Two of these go on each cart, 120 a year. The panel covers the long side, lets warm air out and comes off for access to a control box whose louvred door is behind it. The same part has to serve both sides.

Take x from the cart's middle and z from the floor. The neighbouring panels end at x = -484.5 and begin at x = 295. The deck's lip ends at z = 875 and the frame's underside is at z = 160. M6 threads in the frame lie at z = 207, x = -436, -238, 82 and 279; and at z = 862, x = -472, -283, -94, 95 and 284. They may be 1 mm out.

The fan behind it has a 112 mm opening; give the air at least four times that area. Live parts are enclosed separately.

Four times the fan's opening is 394 cm². Eight slots, 18 mm wide and 200 to 605 mm long, give 3180 x 18 mm = 572 cm². Cut by the same laser as the outline, they need no grille or tooling.

The slots slope at 40 degrees with a 48 mm pitch, which leaves 30 mm bars between them. Their ends are cut plumb in the upper four and level in the lower four. They don't line up, so the field's borders are stepped, by up to 27 mm from slot to slot; that touches only its looks. The longest bars are the weak spot: a 50 N push in the middle would bend one by roughly 14 mm, so nobody should lean there.

The sheet is 2 mm steel, powder coated, 778.5 x 714 mm. It leaves 0.5 mm to each neighbour and 1 mm under the deck's lip. Nine 8 mm holes take M6 screws and the frame's 1 mm error. With no folds, the same flat part can be turned over for the other side.

CAD program (build123d, mm):

```python
"""Side panel, lying flat: x runs from the cart's middle, y is the height over the floor (the brief's z), and z is the sheet's thickness."""

import math
from collections import namedtuple
from functools import cache
from build123d import *

LOOSE = 8
LENGTH, WIDTH = 1100, 800
SKIRT = 160
DECK = 925
LIP = 50
PEDESTAL = 255  # its depth
SHEET = 2
SEAM = 1
FRONT, REAR, SIDE = -LENGTH / 2, LENGTH / 2, WIDTH / 2
STEP = REAR - PEDESTAL  # the pedestal's front
CORNER = 66  # strip of panel at the front corners
SCREW_IN = 49  # panel screws, from a corner
FRONT_SCREW_Z, COLUMN_SCREW_Z = (242, 575, 823), (242, 575, 862, 960)
FRONT_SCREW_Y, BRACE_SCREW_X = 98, 376
LOW_SCREW_Z, LOW_SCREW_X = 207, (-436, -238, 82, 279)
TOP_SCREW_Z, TOP_SCREW_X = 862, tuple(-472 + 189 * k for k in range(5))
VENT_AT, VENT_SLOPE, VENT_PITCH, VENT_W = (-169, 443), 40, 48, 18
VENT_LENGTHS = (200, 330, 455, 605)  # from the outer slots inward
Holes = namedtuple("Holes", "places d depth thread thread_depth sink reamed through", defaults=(0, 0, 0, False, False))  # each place has z out of the face


def plain(places, d, depth, sink=0, through=True):
    return Holes(places, d, depth, sink=sink, through=through)


def drill(*sets):
    """Cuts sets of holes into the part being built."""
    for holes in sets:
        r, wall = holes.d / 2, []
        if holes.sink:
            wall = [(holes.sink / 2 + 1, 1), (r, r - holes.sink / 2)]
        elif holes.thread:
            wall = [(holes.thread / 2, 0), (holes.thread / 2, -holes.thread_depth)] + [(r, -holes.thread_depth)] * (not holes.through)
        wall = (wall or [(r, 0)]) + [(r, -holes.depth)] * (holes.depth > holes.thread_depth)
        point = 0.6 * r * (holes.reamed and not holes.through)
        tool = Solid.revolve(outline([(0, wall[0][1]), *wall, (0, -holes.depth - point)], Plane.XZ).face(), 360, Axis.Z).rotate(Axis.Z, 37)
        with Locations(*holes.places):
            add(tool, mode=Mode.SUBTRACT)


def outline(points, plane=Plane.XY):
    """A closed sketch through points; a third number chamfers that corner, or rounds it if negative."""
    corners = [p[:2] for p in points]
    clockwise = sum(a[0] * b[1] - a[1] * b[0] for a, b in zip(corners, corners[1:] + corners[:1])) < 0
    with BuildSketch() as sketch:
        Polygon(*corners[::-1] if clockwise else corners, align=None)
        for u, v, size in (p for p in points if len(p) == 3):
            corner = sketch.vertices().sort_by_distance((u, v, 0))[0]
            chamfer(corner, size) if size > 0 else fillet(corner, -size)
    return plane * sketch.sketch


def plate(x0, x1, y0, y1, thickness, r=2):
    """A flat blank in the part being built."""
    extrude(outline([(x0, y0, -r), (x1, y0, -r), (x1, y1, -r), (x0, y1, -r)]), thickness)


EDGE_Y = (SCREW_IN - SIDE, SIDE - SCREW_IN)
PANEL_TOP = DECK - LIP - SEAM
PANEL_SCREWS = {
    "front": [(y, z) for y in EDGE_Y for z in FRONT_SCREW_Z] + [(side * FRONT_SCREW_Y, FRONT_SCREW_Z[-1]) for side in (-1, 1)],
    "corner": [(FRONT + SCREW_IN, z) for z in FRONT_SCREW_Z],
    "side": [(x, LOW_SCREW_Z) for x in LOW_SCREW_X] + [(x, TOP_SCREW_Z) for x in TOP_SCREW_X],
    "column": [(x, z) for x in (STEP + SCREW_IN, REAR - SCREW_IN) for z in COLUMN_SCREW_Z] + [(BRACE_SCREW_X, COLUMN_SCREW_Z[-1])],
    "wall": [(y, COLUMN_SCREW_Z[-1]) for y in EDGE_Y],
    "rear": [(y, z) for y in EDGE_Y for z in COLUMN_SCREW_Z],
    "partition": [(y, z) for y in EDGE_Y for z in COLUMN_SCREW_Z[:2]],
}


def pierce(points, d, thickness=SHEET):
    drill(plain([Pos(*p, thickness) for p in points], d, thickness))


@cache
def make_side_panel():
    lengths = VENT_LENGTHS + VENT_LENGTHS[::-1]
    with BuildPart() as panel:
        plate(FRONT + CORNER, STEP - SEAM / 2, SKIRT, PANEL_TOP, SHEET, 1)
        with BuildSketch():
            for k, length in enumerate(lengths):
                across = (k - (len(lengths) - 1) / 2) * VENT_PITCH
                mitre = VENT_W / 2 * math.tan(math.radians(-VENT_SLOPE if across > 0 else 90 - VENT_SLOPE))  # the upper slots' ends are plumb, the lower ones' level
                with Locations(Pos(*VENT_AT) * Rot(0, 0, -VENT_SLOPE) * Pos(0, across)):
                    add(outline([(end * length / 2 + side * mitre, side * VENT_W / 2, -2) for end, side in ((-1, -1), (1, -1), (1, 1), (-1, 1))]))
        extrude(amount=SHEET, mode=Mode.SUBTRACT)
        pierce(PANEL_SCREWS["side"], LOOSE)
    return panel.part


result = make_side_panel()
```
